Six leads cross a robot's shoulder joint and must not be cut or pinched as it swings 90° each way: two each of 2.2, 1.8 and 1.6 mm. Design the piece that leads them through.

It sits on the aluminium hub plate, which turns. Measure from the joint's axis and from the plate's far face. The plate is 3 thick. It has two slots, 9.4 long along the radius and 8.6 wide, corners R2.5, centred 19.8 out and 6.5 to either side of one radius.

The fixed column's face is at 10, with a round opening of 50 in it. A fixed boss of 37 fills the middle of that opening and ends 0.3 short of the plate. The leads come out between boss and opening. The boss has an open track at its rim for a stop pin. The pin turns with the plate, reaches out to radius 19.5 and ends at 5.7. No lead may enter that track or the gap between plate and column.

We build 100 a year.

Two hollow blocks line the slots with 1 mm walls and 0.2 clearance, so the leads touch nylon and not the aluminium edges. Each mouth is 6.2 wide. Three leads side by side take 2.2 + 1.8 + 1.6 = 5.6, so one of each size goes through each mouth. The inner wall of each way is rounded to R5, and the mouths' edges are rounded too.

A thin skirt joins the blocks. Its inside is at radius 19.8, just outside the pin's reach, and it fences off the stop track. From its top a flat ring, 1 thick, runs from 38 to 49 across. It covers the space between boss and opening, so a lead can't slip into the gap. Its top is at 9.5, which leaves 0.5 to the column's face.

Nothing in the guide is undercut along the axis, so a plain two-part mould could make it, but 100 a year don't pay for one. A filament print would need supports under the overhangs. Sintered PA12 needs neither mould nor supports. The guide is glued into the slots, as it carries only the leads' drag.

The model, in CadQuery:

```python
"""Wire guide. Two mouths lead through the hub; a skirt and a cover keep the leads out of the stop pin's track and out of the gap between plate and column."""

import cadquery as cq

PLATE_T, DRUM_GAP = 3, 7  # hub plate, and the air between it and the column
PRINT_GAP = 0.2
GEAR_ROOM_D = 50
CAP_BOSS_D = 37
SLOT_X, SLOT_Y, SLOT_L, SLOT_W, SLOT_ROUND = -19.8, 6.5, 9.4, 8.6, 2.5  # wire slots in the shoulder hub
GUIDE_WALL, GUIDE_GAP, GUIDE_R, GUIDE_BEND = 1, 0.5, 20.3, 5  # lines those slots and covers the leads' way round the boss


def rod(d, z0, z1, at=(0, 0)):
    return cq.Workplane("XY", origin=(*at, z0)).circle(d / 2).extrude(z1 - z0)


def turned(*profile):
    """A solid of revolution about z, from (diameter, z) corners."""
    return (
        cq.Workplane("XZ")
        .polyline([(d / 2, z) for d, z in profile])
        .close()
        .revolve(360, (0, 0, 0), (0, 1, 0))
    )


def wire_slots(height, inset=0):
    return (
        cq.Workplane("XY")
        .pushPoints([(SLOT_X, SLOT_Y), (SLOT_X, -SLOT_Y)])
        .rect(SLOT_L - 2 * inset, SLOT_W - 2 * inset)
        .extrude(height)
        .edges("|Z")
        .fillet(SLOT_ROUND - inset)
    )


top, inside, rim = PLATE_T + DRUM_GAP - GUIDE_GAP, CAP_BOSS_D + 2 * GUIDE_GAP, GEAR_ROOM_D - 2 * GUIDE_GAP
under, skirt = top - GUIDE_WALL, 2 * GUIDE_R

horn = rod(skirt, 0, top).faces("<Z").edges().fillet(GUIDE_BEND)  # the leads bend round it
ways = wire_slots(top, PRINT_GAP + GUIDE_WALL).cut(horn)
guide = (
    wire_slots(top, PRINT_GAP)
    .cut(rod(inside, PLATE_T, top))
    .union(turned((skirt - GUIDE_WALL, PLATE_T), (skirt + GUIDE_WALL, PLATE_T), (skirt + GUIDE_WALL, under), (rim, under), (rim, top), (inside, top),
                  (inside, under), (skirt - GUIDE_WALL, under)))
    .cut(ways)
)

# the mouths' edges lie within the middle of the slots' walls
wall_mid = PRINT_GAP + GUIDE_WALL / 2
mouth_x = SLOT_X - SLOT_L / 2 + wall_mid
mouth_y = SLOT_Y + SLOT_W / 2 - wall_mid
mouths = cq.selectors.BoxSelector((mouth_x, -mouth_y, top - 0.1), (0, mouth_y, top + 0.1), boundingbox=True)

result = guide.edges(mouths).fillet(GUIDE_WALL / 2)
```
